A wafer probe station turns its chuck up to 25° either way to square the die rows. This pinion drives the chuck's gear from a stepper motor. Heights are from the motor's mounting face.
- Shaft: 5 mm, with a flat 0.5 deep from 4 up to its end at 24.
- Gear: 120 teeth, module 1, 20°, axis 70 away. It is split into an aluminium half and a sprung brass half, which together lie 14 to 22 up. Both must mesh. Springs turn one half against the other with 0.3 N m.
- Ratio 6:1.
- The motor enters a 12 mm plate from below, with the pinion already on it, through a 22 mm bore.
- The motor's pilot fills the first 2 mm of that bore.
- Motor torque: 0.25 N m at most.
- It runs dry, close to clean wafers.
- 60 a year.

The ratio asks for 20 teeth, and pitch radii of 10 and 60 give the 70 mm centres. Twenty is also above the 17 at which a standard hob undercuts.

The teeth are 8 wide, so they cover both halves of the gear, and each half can bear on its own flank. One half may take the motor's 0.25 N m / 0.01 m = 25 N alone, and the springs' 0.3 N m / 0.06 m = 5 N on top: 30 / (4 x 1 x 0.32) = 23 MPa at the root.

I hob it from stainless 303. The gear's 50° turn it by 300°, less than once round, so its teeth work no oftener than the gear's and needn't be harder for that. But it must not rust without oil, which rules out plain steel. Brass or aluminium would each run dry against its own kind in one half of the gear, and like metals wear and shed dust sooner.

A 15 mm hub reaches down into the plate's bore with 3.5 clear all round. An M3 set screw in it, 9 up, bears on the shaft's flat and is tightened before the plate goes on. The tip circle is 22, the same as the bore it must pass, so the blank is turned to the minus side.

CAD program (build123d, mm):

```python
"""Theta pinion. z = 0 is the plate's upper face, 12 above the motor's mounting face."""

from math import acos, cos, degrees, pi, radians, sin, tan
from build123d import *

WAYS = {"+X": (1, 0, 0), "-X": (-1, 0, 0), "+Y": (0, 1, 0), "-Y": (0, -1, 0), "+Z": (0, 0, 1), "-Z": (0, 0, -1)}
CENTRE = [(0, 0)]
CUT = Mode.SUBTRACT


def polar(radius, angle, centre=(0, 0)):
    return centre[0] + radius * cos(radians(angle)), centre[1] + radius * sin(radians(angle))


BACKLASH = 0.04  # what a gear's teeth are cut thin
THETA_MODULE = 1
PINION_TEETH = 20
THETA_FACE = (2, 10)


def raise_sketch(sketch, axis, span, mode):
    low, high = sorted(span)
    plane = {"X": Plane.YZ.offset(low), "Y": Plane.XZ.offset(-low), "Z": Plane.XY.offset(low)}[axis]
    extrude(plane * sketch, amount=high - low, dir=WAYS["+" + axis], mode=mode)


def boss(d, axis, span, points=CENTRE, mode=Mode.ADD):
    with BuildSketch(mode=Mode.PRIVATE) as sketch:
        with Locations(*points):
            Circle(d / 2)
    raise_sketch(sketch.sketch, axis, span, mode)


def drill(d, axis, span, points=CENTRE):
    boss(d, axis, span, points, CUT)


def gear_teeth(module, teeth, span, start=0):
    """An involute spur gear about z, 20 degrees, with a tooth at the start angle."""
    pitch_r, pressure = module * teeth / 2, radians(20)
    base, root, tip = pitch_r * cos(pressure), pitch_r - 1.25 * module, pitch_r + module
    foot = max(base, root)

    def half(radius):
        roll = acos(min(base / radius, 1))
        return degrees((pi * module / 2 - BACKLASH) / (2 * pitch_r) + tan(pressure) - pressure - tan(roll) + roll)

    edges = []
    for angle in (start + 360 * i / teeth for i in range(teeth)):
        for side in (-1, 1):
            edges.append(Edge.make_three_point_arc(*[polar(r, angle + side * half(r)) for r in (foot, pitch_r, tip)]))
            if foot > root:
                edges.append(Edge.make_line(*[polar(r, angle + side * half(foot)) for r in (root, foot)]))
        edges.append(Edge.make_three_point_arc(*[polar(tip, angle + side * half(tip)) for side in (-1, 0, 1)]))
        edges.append(Edge.make_three_point_arc(*[polar(root, angle + a) for a in (half(foot), 180 / teeth, 360 / teeth - half(foot))]))
    raise_sketch(Face(Wire.combine(edges, tol=1e-5)[0]), "Z", span, Mode.ADD)


with BuildPart() as pinion:
    gear_teeth(THETA_MODULE, PINION_TEETH, THETA_FACE, 180 / PINION_TEETH)
    boss(15, "Z", (-8, THETA_FACE[0]))
    drill(5, "Z", (-8, THETA_FACE[1]))
    drill(3, "X", (0, 8), [(0, -3)])

result = pinion.part
```
